Keep the copper of a 400 V motor winding away from its steel core, in each of twelve slots.

- The core is 39 mm long. Its teeth are 10 mm wide and 30° apart.
- Along a tooth's centre line, the backs of its tips lie 42 mm from the axis and the slot's bottom 51 mm. The flank corners are rounded to 0.4 mm. The bottom is two flats that meet in the slot's middle, rounded there to 2 mm.
- The slot's mouth is 3 mm wide and must stay open for a 2 mm winding needle.
- Two coil sides share a slot, each with 73 turns of 0.63 mm wire. A lane of 3 mm between them stays free for the needle.
- A wedge pushed in later shuts the mouth and needs an edge to lap.
- At both ends, copper and steel must lie 3 mm apart along the surface.
- The housing runs at about 90 °C and the wire hotter. Varnish fixes everything.
- 240,000 a year.

A single unbroken sheet has no seam for the voltage to find. It covers the slot's bottom, both flanks and the backs of the tooth tips, and ends at the 3 mm mouth, so the needle passes and the wedge has a surface to lap.

PET film of 0.25 mm is cut on a steel-rule die and folded hot. Its folds have an outer radius of 0.55 mm, so they clear the steel's 0.4 mm corners. With the 3 mm lane and the wedge's own 0.25 mm film taken off, the liner leaves about 47 mm² for each coil side, and the 22.8 mm² of copper fill 48 % of that.

The liner is 45 mm long and stands 3 mm beyond the core at each end, which gives the surface distance asked for. The core is gauged only within one 0.5 mm sheet, though, and at 39.5 mm just 2.75 mm would stand out. So it may gauge 39 mm at most, with a sheet left out if need be, and the liner must be set within 0.25 mm of the middle; the film's 0.25 mm edge, which the path also crosses, makes that up. PET is good for about 130 °C. That limits the winding, and a heat run must confirm it.

The model, in FreeCAD:

```python
"""Slot liner. One unbroken sheet over yoke, flanks and tooth tips; z = 0 is the middle of the stack."""

from math import cos, radians, sin, tan

import FreeCAD as App
import Part
from FreeCAD import Vector

TEETH = 12
SHEET, SHEETS = 0.5, 78                             # each stack is gauged to length within one sheet
STACK = SHEET * SHEETS
TOOTH_W, SLOT_IN, SLOT_OUT, SLOT_OPENING = 10, 42, 51, 3
PAPER = 0.25
FOLD_R = 0.3
CUFF = 3
LINER_L = STACK + 2 * CUFF
HALF_SLOT = radians(180 / TEETH)


def turn(point, angle):
    """A point (with its corner radius, if it has one) turned about the origin."""
    a = radians(angle)
    return (point[0] * cos(a) - point[1] * sin(a), point[0] * sin(a) + point[1] * cos(a), *point[2:])


def outline(corners):
    """A polygon's face; a corner is (x, y) or (x, y, radius)."""
    points = [Vector(c[0], c[1], 0) for c in corners]
    count = len(points)
    runs = []                                       # the points where the outline enters and leaves each corner
    arcs = []
    for i, p in enumerate(points):
        if len(corners[i]) == 2:
            runs.append((p, p))
            arcs.append(None)
            continue
        radius = corners[i][2]
        back = (points[i - 1] - p).normalize()
        ahead = (points[(i + 1) % count] - p).normalize()
        half = back.getAngle(ahead) / 2
        start = p + back * (radius / tan(half))
        end = p + ahead * (radius / tan(half))
        middle = p + (back + ahead).normalize() * (radius / sin(half) - radius)
        runs.append((start, end))
        arcs.append(Part.Arc(start, middle, end).toShape())

    edges = []
    for i in range(count):
        if arcs[i]:
            edges.append(arcs[i])
        edges.append(Part.LineSegment(runs[i][1], runs[(i + 1) % count][0]).toShape())
    return Part.Face(Part.Wire(edges))


def beside_slot(y, gap):
    """How far from a tooth's centre line a point at y lies, if it keeps that gap from the slot's middle."""
    return y * tan(HALF_SLOT) - gap / cos(HALF_SLOT)


def across_slot(half):
    """A run of corners beside one tooth, in that tooth's own axes, and its mirror image beside the next; the slot lies on +y."""
    left = [turn(p, 180 / TEETH) for p in half]
    return left, [(-p[0], *p[1:]) for p in left[::-1]]


def liner_face(depth):
    """The liner's face at that depth from the iron, from one edge of the slot's mouth round to the other."""
    x, r = TOOTH_W / 2 + depth, FOLD_R + PAPER - depth
    left, right = across_slot([(beside_slot(SLOT_IN, SLOT_OPENING / 2), SLOT_IN + depth), (x, SLOT_IN + depth, r), (x, SLOT_OUT - depth, r)])
    return [*left, (0, (SLOT_OUT - depth) / cos(HALF_SLOT), 2 - depth), *right]


profile = outline([*liner_face(0), *liner_face(PAPER)[::-1]])
profile.translate(Vector(0, 0, -LINER_L / 2))
liner = profile.extrude(Vector(0, 0, LINER_L))

result = liner
Part.show(result)
```
